Upper housing of a benchtop fluorescence spectrophotometer, wiped with 70% ethanol and needed 1,000 times a year. From the footprint's middle (x right, y rearward, z above the bench), it closes a 390 x 440 mm tub with its rim at z 115, rests on a 2 mm rubber web up to z 117, and is pulled down by four M4 posts ending at z 193, at (±159, -192) and (±168, 198). It surrounds a 100 x 106 mm sample chamber at (-70, -145), edge at z 234.7, whose lid bracket pulls forward with up to 160 N at y -80, z 237; it lets through a 4 mm shutter button at (-116, -207), the exhaust of an 80 mm fan on the left at y 153, z 177, and a lamp in an 83 x 65 mm duct, lifted out at (-70, 145); and it holds a 126 x 176 mm panel of keys and display. On the right it takes in air under a hood, held by two 4.2 mm screws at y 117 and 189, z 192; over the lamp it carries a chimney with an earth wire, whose cap stands on two M4 posts at (-122, 130) and (-38, 185); and plugs shut three 11 mm ports in front and one on the left.

Chamber, panel, fan and lamp all need their own faces in one skin. Folded sheet would take many welded pieces, so I mould it in flame-retardant ABS with 3 mm walls. Slides form the side openings, among them the fan's thirteen 3 mm slots.

The panel slopes 12.5°. Its openings flare by 15°, so they still release along the mould's upright pull, and its insert holes are drilled afterwards, square to the slope.

A rim round the chamber stands about 15 mm above the sill at the front and keeps drips out of the gap. The lid bracket hangs from four bosses, joined in pairs by 2 mm ribs that take its leverage. The button's slot is 6 x 10 mm, too narrow for a finger.

Because the posts reach up to z 193, their bosses end 76 mm above the lower rim and stay short. The lamp's opening, about 86 x 68 mm, leaves 1.5 mm round the duct.

The part in CadQuery (millimetres):

```python
"""Cover."""

from math import cos, radians, sin, tan
import cadquery as cq

WIDTH, DEPTH, CORNER, WALL, DRAFT = 390, 440, 14, 3, 2
SEAM = 116
BAND_WEB = 2
COVER_Z = SEAM + BAND_WEB / 2
WELL_Z = 70
POST_L = 120
POSTS = [(-159, -192), (159, -192), (-168, 198), (168, 198)]  # M4 posts that pull the cover down
POST_TOP = WELL_Z + WALL + POST_L
LEDGE_W, SPLAY, EDGE_R, RIDGE_Z, CONSOLE_X, CONSOLE_TILT, BACK_TILT = 4.5, 0.7, 6, 278, 6, 12.5, 14.5
GRILLE, GRILLE_H, GRILLE_PITCH, GRILLE_SLOTS = (153, 177), 72, 6, 13
PORT_D, PORTS, SIDE_PORT = 11, [(-95.5, 156), (-75, 167), (-54.5, 156)], (106, 215)
HOOD_Z = 174
HOOD_SCREWS = [(-36, 18), (36, 18)]


def console_z(y):
    return RIDGE_Z + (y - 22) * tan(radians(CONSOLE_TILT))


def back_z(y):
    return 262 - (y - 79) * tan(radians(BACK_TILT))


def side_x(z, y):
    return WIDTH / 2 - LEDGE_W - (z - COVER_Z) * tan(radians(DRAFT)) - (DEPTH / 2 - y) * tan(radians(SPLAY))


LEDGE = [(-240, 148), (-118, 148, 200), (111, 176, 200), (240, 176)]
DECK = [(-240, 208), (-110, 227, 900), (11, 237, 26), (28, 300)]
CONSOLE = [(-240, console_z(-240)), (22, RIDGE_Z, 60), (71, RIDGE_Z, 9), (79, back_z(79), 12), (240, back_z(240))]
AXIS_X = -70
CELL_Y = -145
TOWER_W = 122
TOWER_BOW = 3
LID_WALL = 2.4
LID_TILT = 7
LID_OPEN = 100
HINGE_Y, HINGE_Z, HINGE_R, EAR_X, HINGE_FOOT, HINGE_T, HINGE_L = -80, 237, 3.5, 51, 227, 2, 38
HINGE_SCREWS = [(x, y) for x in (-41, 41) for y in (13, 32)]  # from the middle of the hinge
LID_TOP, EARS = HINGE_Z + HINGE_R, [(AXIS_X + s * EAR_X, HINGE_Y) for s in (-1, 1)]
CEILING, SEAL_T, SEAL_SQUEEZE = LID_TOP - LID_WALL, 5, 1.6
LINER_TOP = CEILING - SEAL_T + SEAL_SQUEEZE
RIM_Z = LINER_TOP - 2
MAGNET, MAGNET_Z, MAGNET_GAP = (AXIS_X, -208.5), 234, 0.5  # lid catch
LINER_W = 100
LINER_L = 106
FACIA = cq.Plane((91, -86, console_z(-86)), (1, 0, 0), (0, -sin(radians(CONSOLE_TILT)), cos(radians(CONSOLE_TILT))))
PANEL_W = 126
PANEL_L = 176
PANEL_RISE = 1
WINDOW_W, WINDOW_L, WINDOW_Y, WINDOW_T = 76, 36, 50, 1.5
KEY_W = 11.5
KEY_L = 12
KEYS = [(23 * (k - 1.5), 4) for k in range(4)]
KEY_FIELD, KEY_RELIEF = (110, 40), 0.6  # a recess over which the film is free to flex
PANEL_PCB_Z = -8
PANEL_SCREWS = [(-50, 75), (50, 75), (-50, -8), (0, -8), (50, -8)]
CAP_SCREWS = [(-122, 130), (-38, 185)]
CAP_BOSS = 3.5
FLUE = [(-113, 111, 3), (-27, 111, 3), (-27, 179, 3), (-96, 179, 3), (-96, 188, 3), (-113, 188, 3)]  # round the lamp's duct and the earth wire
ROCKER = (-141, CELL_Y, 190)
TREADLE = 25
BUTTON = (ROCKER[0] + TREADLE, -207)
BUTTON_D = 4
CENTRE = [(0, 0)]
XY, YZ, XZ = cq.Plane.named("XY"), cq.Plane.named("YZ"), cq.Plane.named("XZ")


def shifted(points, by):
    return [(x + by[0], y + by[1]) for x, y in points]


def plan(place, points):
    """Points of a placed piece, seen from above."""
    return [place.toWorldCoords(p).toTuple()[:2] for p in points]


def outline(points):
    """A wire through (x, y) or, with a rounded corner, (x, y, radius)."""
    face = cq.Face.makeFromWires(cq.Wire.makePolygon([cq.Vector(p[0], p[1], 0) for p in points], close=True))
    for x, y, radius in (p for p in points if len(p) == 3):
        corner = min(face.Vertices(), key=lambda v: (v.Center() - cq.Vector(x, y, 0)).Length)
        face = face.fillet2D(radius, [corner])
    return face.outerWire()


def plate(w, l, r=0):
    """A rectangle, with rounded corners if r is given."""
    sketch = cq.Sketch().rect(w, l)
    return sketch.vertices().fillet(r).reset() if r else sketch


def slab(w, l, z0, z1, at=CENTRE, on=XY, r=0, taper=0):
    """Rectangles w x l at z0, drawn to z1."""
    inset = abs(z1 - z0) * tan(radians(taper))
    foot = plate(w, l, r).moved(cq.Location(cq.Vector(0, 0, z0)))
    head = plate(w - 2 * inset, l - 2 * inset, r and r - inset).moved(cq.Location(cq.Vector(0, 0, z1)))
    solid = cq.Workplane("XY").placeSketch(foot, head).loft(ruled=True).val()
    return cq.Workplane("XY").newObject([solid.moved(on.location * cq.Location(cq.Vector(x, y, 0))) for x, y in at])


def boss(d, z0, z1, at=CENTRE, on=XY, taper=0):
    """Circles of d at z0, drawn to z1."""
    length, way = abs(z1 - z0), on.zDir * (z1 - z0)
    feet = [on.toWorldCoords((x, y, z0)) for x, y in at]
    if taper:
        solids = [cq.Solid.makeCone(d / 2, d / 2 - length * tan(radians(taper)), length, foot, way) for foot in feet]
    else:
        solids = [cq.Solid.makeCylinder(d / 2, length, foot, way) for foot in feet]
    return cq.Workplane("XY").newObject(solids)


def across(points, grow):
    """A side outline, grown and drawn over the whole width."""
    wire = outline(points)
    if grow:
        wire = wire.offset2D(grow, "intersection")[0]
    return cq.Workplane("YZ", origin=(-WIDTH, 0, 0)).placeSketch(cq.Sketch().face(wire)).extrude(2 * WIDTH)


def under(points, inset):
    """What lies under a side outline, less inset."""
    return across([(points[0][0], 100), *points, (points[-1][0], 100)], -inset)


def brow(body):
    """The edges between a body's upright walls and its top."""
    low = body.val().BoundingBox().zmin + 1
    walls, tops = [], []
    for f in body.faces().vals():
        (walls if f.BoundingBox().zmin < low else tops).extend(f.Edges())
    return [e for e in tops if any(e.isSame(w) for w in walls)]


def tower(inset):
    """The upright body that the sample tower and its lid are cut from."""
    half, front = TOWER_W / 2 - inset, inset + 0.1 - DEPTH / 2
    section = (
        cq.Sketch()
        .arc((-half, front + TOWER_BOW), (0.0, front), (half, front + TOWER_BOW))
        .segment((half, front + TOWER_BOW), (half, 0.0))
        .segment((half, 0.0), (-half, 0.0))
        .segment((-half, 0.0), (-half, front + TOWER_BOW))
        .assemble()
        .vertices("<Y")
        .fillet(EDGE_R - inset)
        .reset()
    )
    return cq.Workplane("XY", origin=(AXIS_X, 0, COVER_Z + 1)).placeSketch(section).extrude(135, taper=0.6)


def upper(inset):
    """The cover above the ledge: the console's outline, with the deck sunk into its left side."""
    z, r, wall = COVER_Z + 10, CORNER - 3 - inset, CONSOLE_X + inset
    y = side_x(z, DEPTH / 2) - inset + (DEPTH - WIDTH) / 2
    console = (
        cq.Workplane("XZ", origin=(0, DEPTH, 0))
        .polyline([(wall - 1, 190), (wall + 3, 310), (WIDTH, 310), (WIDTH, 190)])
        .close()
        .extrude(2 * DEPTH)
    )
    hollow = (
        across([*DECK, (-240, 300)], inset)
        .cut(console)
        .faces(">X")
        .edges()
        .filter(lambda e: e.Center().z < 290 and e.Center().y > -230)
        .fillet(4 + inset)
    )
    corners = [(s * (side_x(z, v) - inset), v, r) for s in (1, -1) for v in (1 - y, y)[::s]]
    body = (
        cq.Workplane("XY", origin=(0, 0, z))
        .placeSketch(cq.Sketch().face(outline(corners)))
        .extrude(RIDGE_Z - COVER_Z, taper=DRAFT)
        .intersect(under(CONSOLE, inset))
        .cut(hollow)
    )
    near = cq.Vertex.makeVertex(wall, -100, console_z(-100))
    body = body.newObject([min(body.edges().vals(), key=lambda e: near.distance(e))]).fillet(8 - inset)
    return body.newObject(brow(body)).fillet(EDGE_R - inset)


def sill_z(y):
    """The sloping face of the tower under the lid."""
    return HINGE_Z - HINGE_R - 0.6 + (y - HINGE_Y) * tan(radians(LID_TILT))


def cover_body(inset):
    """The cover as a solid; with an inset, the room inside it."""
    lean = radians(LID_OPEN - 90)
    stop = HINGE_Y + (HINGE_R + 0.1 + HINGE_R * sin(lean)) / cos(lean)  # the open lid leans on this edge

    skirt = (
        cq.Workplane("XY", origin=(0, 0, COVER_Z))
        .placeSketch(plate(WIDTH - 2 * inset, DEPTH - 2 * inset, CORNER - inset))
        .extrude(185 - COVER_Z, taper=DRAFT)
        .intersect(under(LEDGE, inset))
    )
    skirt = skirt.newObject(brow(skirt)).fillet(4 - inset)

    sill = tower(inset).intersect(
        under([(-240, sill_z(-240)), (stop - 0.2, sill_z(HINGE_Y) + 0.2), (stop, LID_TOP), (-8, 234.5)], inset)
    )
    if not inset:
        sill = sill.edges().filter(lambda e: e.Center().z > 235 and abs(e.tangentAt(0.5).y) > 0.9).fillet(3)

    top = upper(inset)
    body = top.union(sill)
    if not inset:

        def joint(edge):
            """Whether the tower meets the deck or the front wall here."""
            middle = cq.Vertex.makeVertex(*edge.positionAt(0.5).toTuple())
            return edge.Center().z > 150 and all(middle.distance(part.val()) < 0.001 for part in (top, sill))

        body = body.edges().filter(joint).fillet(2)
    return body.union(skirt)


def cover_openings():
    """What the left, right and front walls are pierced by."""
    x, y = WIDTH / 2, DEPTH / 2
    slots = [(GRILLE[0] + GRILLE_PITCH * (k - GRILLE_SLOTS // 2), GRILLE[1]) for k in range(GRILLE_SLOTS)]
    left = slab(3, GRILLE_H, -x - 4, -x + 13, slots, YZ, taper=0.7).add(boss(PORT_D, -x - 4, -x + 14, [SIDE_PORT], YZ))
    # air inlet under the hood
    right = slab(3, GRILLE_H - 14, x + 4, x - 13, slots[2:-2], YZ, taper=0.7).add(
        boss(4.8, x + 4, x - 13, shifted(HOOD_SCREWS, (GRILLE[0], HOOD_Z)), YZ)
    )
    front = boss(PORT_D, y + 4, y - 7, PORTS, XZ)
    return left, right, front


def cover_moulding():
    well, hinge = [(AXIS_X, CELL_Y)], shifted(HINGE_SCREWS, (AXIS_X, HINGE_Y))
    studs = plan(FACIA, [(x, y, PANEL_PCB_Z + 2.5) for x, y in PANEL_SCREWS])

    # bosses
    room = (
        cover_body(WALL)
        .cut(boss(9, POST_TOP, 240, POSTS, taper=-0.6))
        .cut(boss(8, HINGE_FOOT, 245, hinge, taper=-1))
        # ribs bear the open lid's leverage
        .cut(slab(2, HINGE_L + 6, HINGE_FOOT + 0.5, 245, [(x, HINGE_Y + HINGE_L / 2 + 4) for x, _ in hinge[::2]], taper=-0.6))
    )
    for x, y in studs:
        room = room.cut(boss(8.5, console_z(y) - 10, console_z(y), [(x, y)], taper=-1))
    room = room.union(slab(PANEL_W, PANEL_L, PANEL_PCB_Z, PANEL_PCB_Z - 5, on=FACIA))
    for x, y in CAP_SCREWS:
        room = room.cut(boss(9.5, back_z(y) - 6, 260, [(x, y)], taper=-1))

    body = (
        cover_body(0)
        .union(slab(LINER_W + 7.4, LINER_L + 7.4, RIM_Z, 214, well, r=4, taper=-0.6))  # rim against spills
        .union(boss(9, MAGNET_Z, 214, [MAGNET], taper=-0.6))
        .union(slab(PANEL_W + 3, PANEL_L + 3, PANEL_RISE, -1, on=FACIA, r=4, taper=-20))
        .cut(room)
        .cut(slab(LINER_W + 3.4, LINER_L + 3.4, RIM_Z, 210, well, r=2, taper=0.6))
        .cut(slab(BUTTON_D + 2, 10, 219, 212, shifted([BUTTON], (0, -1.5)), r=2.5, taper=1))  # too narrow for a finger
        .cut(boss(6.04, MAGNET_Z - 3 - MAGNET_GAP, MAGNET_Z, [MAGNET]))
        .cut(boss(5, 212, MAGNET_Z - 6.5, [MAGNET], taper=1))
        .cut(slab(HINGE_T + 1, 2 * HINGE_R + 0.8, 226, LID_TOP, EARS, taper=0.6))
        .cut(slab(HINGE_T + 1.2, 6, 226, HINGE_Z + 2, shifted(EARS, (0, 6)), taper=0.6))
        .cut(boss(5, POST_TOP, POST_TOP + 8, POSTS))
    )
    for post, top in zip(POSTS, (211, 226, 228, 228)):
        body = body.cut(boss(4.6, POST_TOP, top, [post], taper=0.6))
    body = body.cut(boss(2.8, HINGE_FOOT, HINGE_FOOT + 8.5, hinge, taper=0.5))
    for x, y in studs:
        body = body.cut(boss(2.8, console_z(y) - 10, console_z(y) - 2.5, [(x, y)], taper=1))

    flue = outline(FLUE).offset2D(30 * tan(radians(1)))[0]
    body = (
        body.cut(slab(WINDOW_W + 8.4, WINDOW_L + 8.4, PANEL_RISE - WINDOW_T, 2, [(0, WINDOW_Y)], FACIA, taper=-15))
        .cut(slab(WINDOW_W, WINDOW_L, -WALL - 0.5, 0, [(0, WINDOW_Y)], FACIA, taper=-15))
        .cut(slab(KEY_W + 1, KEY_L + 1, -WALL - 0.5, 2, KEYS, FACIA, taper=-15))
        .cut(slab(*KEY_FIELD, PANEL_RISE - KEY_RELIEF, 2, [(0, KEYS[0][1])], FACIA, r=4, taper=-15))
        .cut(cq.Workplane("XY", origin=(0, 0, 256 - 30)).placeSketch(cq.Sketch().face(flue)).extrude(30, taper=1))
    )
    for x, y in CAP_SCREWS:
        body = (
            body.union(boss(9.5, back_z(y) + CAP_BOSS, back_z(y) - 1.5, [(x, y)], taper=-1))
            .cut(boss(5, back_z(y) + CAP_BOSS - 8, 260, [(x, y)]))
            .cut(boss(4.4, 220, 260, [(x, y)]))
        )
    for openings in cover_openings():
        body = body.cut(openings)
    return body


result = (
    cover_moulding()
    .cut(boss(4, PANEL_PCB_Z, PANEL_PCB_Z + 6, PANEL_SCREWS, FACIA))  # drilled square to the panel for inserts
    .cut(boss(4, PANEL_PCB_Z + 6, PANEL_PCB_Z + 7.18, PANEL_SCREWS, FACIA, taper=59))
)
```
